Inside a foam airplane that pulls 4 g, this part carries the battery (140 x 45 x 25 mm, 0.3 kg) and 0.2 kg of payload; 3,000 are needed a year. Measured aft from the nose, the battery starts at X 32 and must slide 30 mm aft together with its two straps, 20 mm wide and 1.5 mm thick, centred at X 72 and 140; a plug pair 16 mm wide lies across at X 228, a 22 mm square module sits at X 274 and the payload at X 293. Foam ribs support it at X 54, 115 to 126, 186, 262, 329 and 402 to 413, it is glued to both fuselage halves at these ribs, with its long edges free between them, and two upright frames, 2 mm thick with front faces at X 330 and 409, stand on it with 6 mm wide tabs 32 mm either side of the centreline.

I cut it from 2 mm plywood by laser: 366 x 76 mm, from X 50 to 416, so that it reaches every rib.

The strap slots are 52 mm long, the strap's 20 mm plus 30 mm of travel and 2 mm of play. They lie 23.8 mm off the centreline, just outside the 45 mm battery. The frame slots are 0.25 mm larger than the tabs, for glue.

Six windows take out weight, and the webs between them lie over the ribs or under the plug pair and the module. Between the strap slots the windows are only 28 mm wide, to leave material beside them.

The weakest place is the window behind the payload, with 10 mm left on each side. There 0.2 kg at 4 g gives about 112 N mm / 13.3 mm³ = 8 MPa, which plywood carries easily.

The model, in FreeCAD:

```python
"""Floor."""

import FreeCAD as App
import Part
from FreeCAD import Vector

PLY = 2
SLOT_PLAY = 0.25  # laser-cut slots over what is glued into them
FLOOR_FROM = 50
FLOOR_TO = 416
FLOOR_HALF = 38
LEG_Y = 32
TAB = 6
FLOOR_WINDOWS = [(60, 113, 28), (128, 186, 28), (192, 218, 56), (238, 260, 56), (296, 325, 56), (337, 403, 56)]  # from, to, width
FORMERS = (330, 409)
BATTERY_SIZE = (140, 45, 25)
BATTERY_TRAVEL = 30
STRAPS = (72, 140)
STRAP_WIDTH = 20
SIDES = (1, -1)  # starboard, port


def rect(u0, u1, v0, v1, radius=0):
    plate = Part.makeBox(u1 - u0, v1 - v0, PLY, Vector(u0, v0, 0))
    if radius:
        corners = [e for e in plate.Edges if e.BoundBox.ZLength > PLY / 2]
        plate = plate.makeFillet(radius, corners)
    return plate


def slot(x, y, length, width):
    r = width / 2
    a = length / 2 - r
    outline = Part.Wire([
        Part.LineSegment(Vector(x - a, y - r, 0), Vector(x + a, y - r, 0)).toShape(),
        Part.Arc(Vector(x + a, y - r, 0), Vector(x + a + r, y, 0), Vector(x + a, y + r, 0)).toShape(),
        Part.LineSegment(Vector(x + a, y + r, 0), Vector(x - a, y + r, 0)).toShape(),
        Part.Arc(Vector(x - a, y + r, 0), Vector(x - a - r, y, 0), Vector(x - a, y - r, 0)).toShape(),
    ])
    return Part.Face(outline).extrude(Vector(0, 0, PLY))


floor = rect(FLOOR_FROM, FLOOR_TO, -FLOOR_HALF, FLOOR_HALF, 4)

openings = []
for x in FORMERS:
    for side in SIDES:
        cx, cy = x + PLY / 2, side * LEG_Y
        dx, dy = (PLY + SLOT_PLAY) / 2, (TAB + SLOT_PLAY) / 2
        openings.append(rect(cx - dx, cx + dx, cy - dy, cy + dy))
for x in STRAPS:
    for side in SIDES:
        openings.append(slot(x + BATTERY_TRAVEL / 2, side * (BATTERY_SIZE[1] / 2 + 1.3), STRAP_WIDTH + BATTERY_TRAVEL + 2, 3))
for x0, x1, width in FLOOR_WINDOWS:
    openings.append(rect(x0, x1, -width / 2, width / 2, 8))

result = floor.cut(openings)
Part.show(result)
```
